A camera head turns without end round a fixed, upright, hollow shaft. Design that shaft. Heights are from the plate under the head's base.

- Base: a recess from below, 45 mm wide and 4.5 mm deep, a 24 mm bore from there up to 9 mm, and four M3 threads on a 35 mm circle.
- Two bearings 20 x 32 x 7 mm, at 10 and 30 mm. Inner rings 23.8 mm across, with a loose 13 mm sleeve between them.
- A gear hub, 20 mm bore, from 37 to 64.5 mm. Its M4 set screw at 60 mm must not slip or mar the shaft. A 3.4 mm hole through the hub's wall, at the same height and 30 degrees round from that screw, lets an M3 set screw and its key through to the shaft.
- A 6 mm locknut, M20 x 1, clamps the stack from above.
- A slip ring, 12.4 mm in diameter and 22 mm long, hangs in the top, which is at 72 mm. It must be held still. Its leads go down.
- Loads: 30 N down, 3.5 N m, and 200 N sideways from the gear at 51.5 mm, which the two bearings balance.
- Indoors, greased. 200 a year.

The slip ring sets the bore at 12.5 mm and the bearings set the outside at 20 mm, so the wall is 3.75 mm. At the upper bearing the side force bends it by 200 × 18 = 3600 N mm, which is about 5 MPa. Strength is no issue.

A flange, 44 mm across and 4 mm thick, fills the recess and takes four countersunk M3 screws from below. It stays 0.5 mm above the plate. A 24 mm pilot centres the shaft and ends at 10 mm as the shoulder for the first bearing. From there the nut clamps bearings, sleeve and hub in one stack.

A flat at 60 mm takes the hub's set screw, so its burr cannot stop the hub from coming off. A tapped M3 cross hole at the same height holds the slip ring. 303 stainless turns well and needs no coating on its close seats.

The model, in CadQuery:

```python
"""Pan shaft."""

import cadquery as cq

CLEAR = {2: 2.4, 3: 3.4, 4: 4.5, 5: 5.5, 6: 6.6, 10: 10.5}
SLIP = 0.02  # taken off a shaft or spigot that is pushed in by hand
PAN_FLANGE_D, PAN_FLANGE, PAN_FLANGE_PCD, PAN_PILOT, PAN_BEARING_H, PAN_SHAFT_H = 44, 4.5, 35, 24, (10, 30), 72
SHAFT_D = 20
SHAFT_BORE = 12.5
SHAFT_FLAT = 9.2
HEAD_BOTTOM = 22
HEAD_FLOOR = 8
WHEEL_HUB_Z = 13
WHEEL_SCREW_Z = 8.5
CARRIER_DROP = 21.5
SLIP_SCREW_TURN = 30

WHEEL_H = HEAD_BOTTOM + HEAD_FLOOR + CARRIER_DROP
PAN_NUT_H, PAN_FLAT_H = WHEEL_H + WHEEL_HUB_Z, WHEEL_H + WHEEL_SCREW_Z - 0.5

r, bore, pilot = SHAFT_D / 2, SHAFT_BORE / 2, (PAN_PILOT - SLIP) / 2

# The (radius, z) section of the turned piece, with its broken corners
shaft = (
    cq.Workplane("XZ")
    .polyline([
        (bore, 0.5 + 0.8), (bore + 0.8, 0.5),
        (PAN_FLANGE_D / 2 - 0.3, 0.5), (PAN_FLANGE_D / 2, 0.5 + 0.3),
        (PAN_FLANGE_D / 2, PAN_FLANGE),
        (pilot, PAN_FLANGE),
        (pilot, PAN_BEARING_H[0] - 0.4), (pilot - 0.4, PAN_BEARING_H[0]),
        (r - SLIP / 2, PAN_BEARING_H[0]),
        (r - SLIP / 2, PAN_NUT_H - 2.5),
        (r - 0.8, PAN_NUT_H - 2.5),
        (r - 0.8, PAN_NUT_H - 0.5),
        (r, PAN_NUT_H - 0.5),
        (r, PAN_SHAFT_H - 0.7), (r - 0.7, PAN_SHAFT_H),
        (bore + 0.3, PAN_SHAFT_H), (bore, PAN_SHAFT_H - 0.3),
    ])
    .close()
    .revolve(360, (0, 0, 0), (0, 1, 0))
)

# Clearance holes for the heads of ISO 10642
shaft = (
    shaft.faces("<Z").workplane(origin=(0, 0, 0))
    .polarArray(PAN_FLANGE_PCD / 2, 45, 360, 4)
    .cskHole(CLEAR[3], 2 * 1.12 * 3, 90)
)

flat = cq.Workplane("XY").box(4, SHAFT_D, 6).translate((SHAFT_FLAT + 2, 0, PAN_FLAT_H))

# holds the slip ring; its key passes through the 3.4 mm hole in the gear hub
slip_screw = (
    cq.Workplane("YZ", origin=(0, 0, WHEEL_H + WHEEL_SCREW_Z))
    .circle(3 / 2)
    .extrude(r)
    .rotate((0, 0, 0), (0, 0, 1), SLIP_SCREW_TURN)
)

result = shaft.cut(flat).cut(slip_screw)
```
